This part carries the suction skirt and two needle grippers of a robot's sack head, and turns with them.

Datum: the head's axis.
- Above: the rotor of a rotary union, ending in a 100 mm collar. Vacuum comes down its middle through a 28 mm bore. Four M8 screws, put in from below, pass at (±13, ±19.5) and clamp it all together.
- Below: a skirt with a roof 148 mm square, its corners rounded to 30 mm, open to 80 mm in the middle, with M6 threads at (±46, ±46).
- Below, either side: needle grippers centred at (±103, 0), feet about 23 x 54 mm, M6 threads 18 mm either side of centre in y.
- Loads: a 50 kg sack, also sideways with its centre about 130 mm below; 115 N m of twist.
- Vacuum must not leak at the skirt. 400 a year.

Held sideways, the sack tips this part with 50 x 9.81 x 0.13 = 64 N m, which a flat 12 mm plate of 6061 carries easily. It is milled, tumbled and anodised.

On top a recess 100 mm across and 3 mm deep takes the rotor's collar and centres the cup. That leaves 9 mm of plate under the clamping screws. The vacuum hole is 28 mm like the rotor's, so nothing throttles the flow, and almost 5 mm of metal stays between it and the screw holes. Those holes open inside the skirt's 80 mm mouth, so the screws need sealant.

The outline follows what hangs below: 152 mm wide over the skirt's roof, 232 mm long to back the needle grippers' feet, with the corners between cut off to save weight. The M6 holes for skirt and grippers are plain 6.6 mm, screwed from above.

CAD program (CadQuery, mm):

```python
"""Cup plate."""

import cadquery as cq

LEAD = 0.8  # lead-in chamfer of seats
CLEAR = {6: 6.6, 8: 9}


def grid(dx, dy):
    return ((-dx, -dy), (dx, -dy), (dx, dy), (-dx, dy))


def ring_edge(d, z):
    """Selects the round edge of a centred bore at height z."""
    r = d / 2 + 0.5
    return cq.selectors.BoxSelector((-r, -r, z - 0.1), (r, r, z + 0.1), boundingbox=True)


HEAD_UNIT_SCREWS = ((0, -18), (0, 18))
VACUUM_BORE = 28
COLLAR_D = 100
ROTOR_SCREWS = grid(13, 19.5)


def about(centres, at):
    return tuple((x + dx, y + dy) for x, y in centres for dx, dy in at)


CUP_T, CUP_SINK, SKIRT_SCREWS, NEEDLE_UNITS = 12, 3, grid(46, 46), ((103, 0), (-103, 0))
CUP_OUTLINE = ((-116, -30), (-62, -76), (62, -76), (116, -30), (116, 30), (62, 76), (-62, 76), (-116, 30))

plate = (
    cq.Workplane("XY")
    .polyline(CUP_OUTLINE).close()
    .extrude(CUP_T)
    .edges("|Z").fillet(12)
)

# collar seat and vacuum bore
plate = (
    plate.faces(">Z").workplane(origin=(0, 0, CUP_T))
    .cboreHole(VACUUM_BORE, COLLAR_D, CUP_SINK)
)
plate = plate.edges(ring_edge(COLLAR_D, CUP_T)).chamfer(LEAD)
plate = plate.edges(ring_edge(VACUUM_BORE, CUP_T - CUP_SINK)).chamfer(LEAD)

# screw holes
plate = (
    plate.faces(">Z").workplane(origin=(0, 0, CUP_T))
    .pushPoints(ROTOR_SCREWS)
    .hole(CLEAR[8])
    .faces(">Z").workplane(origin=(0, 0, CUP_T))
    .pushPoints(SKIRT_SCREWS + about(NEEDLE_UNITS, HEAD_UNIT_SCREWS))
    .hole(CLEAR[6])
)

result = plate
```
